Design the pin on which a wheel-carrying arm rocks in a warehouse robot. It doesn't turn; the arm swings 3° each way on it, all day, without lubrication.

Take the middle of the pin as datum, x along it. Two plain bushes of nominal 30 mm bore run on it, with their middles 34 mm either side. Outside each bush a thrust washer, 2.5 mm thick, sits on the pin and reaches 49.5 mm from the middle. Once pressed in, a bush may close to 29.99 mm. The aluminium chassis holds the pin at both ends in open-topped slots, 30 mm wide, that begin 49.6 mm from the middle. The slot floors lie 11 mm below the pin's axis, each with an M10 thread 61.5 mm from the middle. The arm carries the chassis, so it pushes the pin upward, with up to 7.2 kN shared by both bushes. It must come out from above with a hand tool. We use 4,000 a year.

A hard, smooth surface for dry bushes comes ready made as hardened shafting, so the pin is sawn from it, 147 mm long, and its ends are faced and chamfered by 1 mm.

Standard 30 mm bar could jam in a bush that has closed to 29.99. The pin is therefore ground to e7, between 29.94 and 29.96 mm, which leaves at least 0.03 mm of play.

Each end has two flats, 24 mm long and 22 mm apart. The lower one sits on the slot's floor and stops the pin turning; the upper one gives the screw head a flat seat. An 11 mm hole through both passes the M10 screw.

If the pin is taken as resting at its screws, 3.6 kN acts 27.5 mm inside each. That is 99 N m, or 38 MPa in the round section, so strength isn't the limit; the bushes set the diameter.

The load pushes the pin up out of its slots, so only the screws hold it: 3.6 kN each, and under 12 kN even if the pin's ends pry against the floors. An M10 screw of class 8.8, fully tightened, clamps with about 25 kN.

The model, in CadQuery:

```python
"""Pivot pin. It lies along x, about its middle."""

import cadquery as cq

PIVOT_BOSS = (255, 345)
PIN_D = 30
BUSH_PRESS = 0.06                                                          # the pin is ground so far under size, the lower limit of e7, as a bush closes when it is pressed in
PIN_GRIP = 24
PIN_FLATS = 22
THRUST_T = 2.5
BUSH_FLANGE = (6, 2)
CLEARANCE = {3: 3.4, 4: 4.5, 5: 5.5, 6: 6.6, 8: 9, 10: 11}
PIN_SHOULDERS = [(x + way * (BUSH_FLANGE[1] + THRUST_T), way) for x, way in zip(PIVOT_BOSS, (-1, 1))]
PIN_L = PIN_SHOULDERS[1][0] - PIN_SHOULDERS[0][0] + 2 * PIN_GRIP

pin = (
    cq.Workplane("YZ")
    .circle((PIN_D - BUSH_PRESS) / 2)
    .extrude(PIN_L / 2, both=True)
    .faces("<X or >X")
    .edges()
    .chamfer(1)
)
flats = (
    cq.Workplane("XZ")
    .rarray(PIN_L, PIN_FLATS + PIN_D, 2, 2)
    .rect(2 * PIN_GRIP, PIN_D)
    .extrude(PIN_D / 2, both=True)
)
holes = (
    cq.Workplane("XY")
    .pushPoints([(s * (PIN_L - PIN_GRIP) / 2, 0) for s in (1, -1)])
    .circle(CLEARANCE[10] / 2)
    .extrude(PIN_D / 2, both=True)
)

result = pin.cut(flats).cut(holes)
```
